Rows of fingers carry a filled sack from below, seven on each side. Positions are from the finger's mounting hole and the top of its bar.

- Bar: 25 mm thick, hole 12.5 mm, one nut above and one below, 10.8 mm high each.
- The gripper's middle lies 225 mm inward. A like row comes from the other side, and the two must not touch.
- Sack: up to 400 mm wide and 150 high. A plate above it stands 21 mm over the bar's top and reaches 110 mm from the middle.
- Neighbouring fingers stand 77 mm away. They must pass between rollers and slip out from under the sack.
- Load in the fastest swing: 175 N down, 125 mm inward.
- Abrasive dust; 4,200 a year.

A slim hook slips out from under a sack where a plate would drag it, so the finger is one 12 mm round bar with two bends of 24 mm radius. It hangs straight to 53 mm below the bar's top, leans 21 outward, then runs inward and ends 25 short of the middle. That leaves 50 mm between opposite tips. A tip cut square has a sharp edge, which can slit a sack as the finger slides under it or out, so that edge is rounded to a radius of 5 mm.

The thread's core is the weak section: 175 × 125 / 94 mm³ = 233 MPa, again and again. The bar is therefore 42CrMo4, bent while annealed, then hardened and tempered to 36 HRC. If a stalled jaw catches on a single finger, that finger bends at its thread. It is cheap and comes off with two nuts.

The thread is 54 long, which covers the bar and both nuts. The carrying leg falls about 21 mm toward its tip and leaves about 165 mm under the plate's edge for the sack. A coat of paint keeps rust off the hanging part; sacks and dust soon rub the carrying leg bare, so it can rust when it stands idle and must then be wiped clean before work.

CAD program (FreeCAD, mm):

```python
"""Finger. The origin is in the gripper's middle, 225 mm inward of the mounting hole and 230 mm above the bar's top; x points outward and z up."""

import math

import FreeCAD as App
import Part
from FreeCAD import Vector

DOWN = Vector(0, 0, -1)

FINGER_BAR_AT = (225, -230)
FINGER_D = 12
FINGER_BEND = 24
FINGER_TIP = 5  # radius of the tip's edge, so that it can't slit a sack
FINGER_PATH = [(FINGER_BAR_AT[0], -216), (FINGER_BAR_AT[0], -288), (256, -366), (25, -390)]


def rounded_path(points, radius):
    """A wire through the points, with an arc of the radius at each inner corner."""
    edges = []
    start = points[0]
    for before, corner, after in zip(points, points[1:], points[2:]):
        u = (before - corner).normalize()
        v = (after - corner).normalize()
        half = u.getAngle(v) / 2
        setback = radius / math.tan(half)
        middle = (u + v).normalize() * (radius / math.sin(half) - radius)
        arc_start = corner + u * setback
        arc_end = corner + v * setback
        edges.append(Part.LineSegment(start, arc_start).toShape())
        edges.append(Part.Arc(arc_start, corner + middle, arc_end).toShape())
        start = arc_end
    edges.append(Part.LineSegment(start, points[-1]).toShape())
    return Part.Wire(edges)


points = [Vector(x, 0, z) for x, z in FINGER_PATH]
path = rounded_path(points, FINGER_BEND)
profile = Part.Wire([Part.makeCircle(FINGER_D / 2, points[0], DOWN)])
finger = path.makePipeShell([profile], True, False)

tip_edges = [e for e in finger.Edges if e.CenterOfMass.distanceToPoint(points[-1]) < 0.1]
finger = finger.makeFillet(FINGER_TIP, tip_edges)

result = finger
Part.show(result)
```
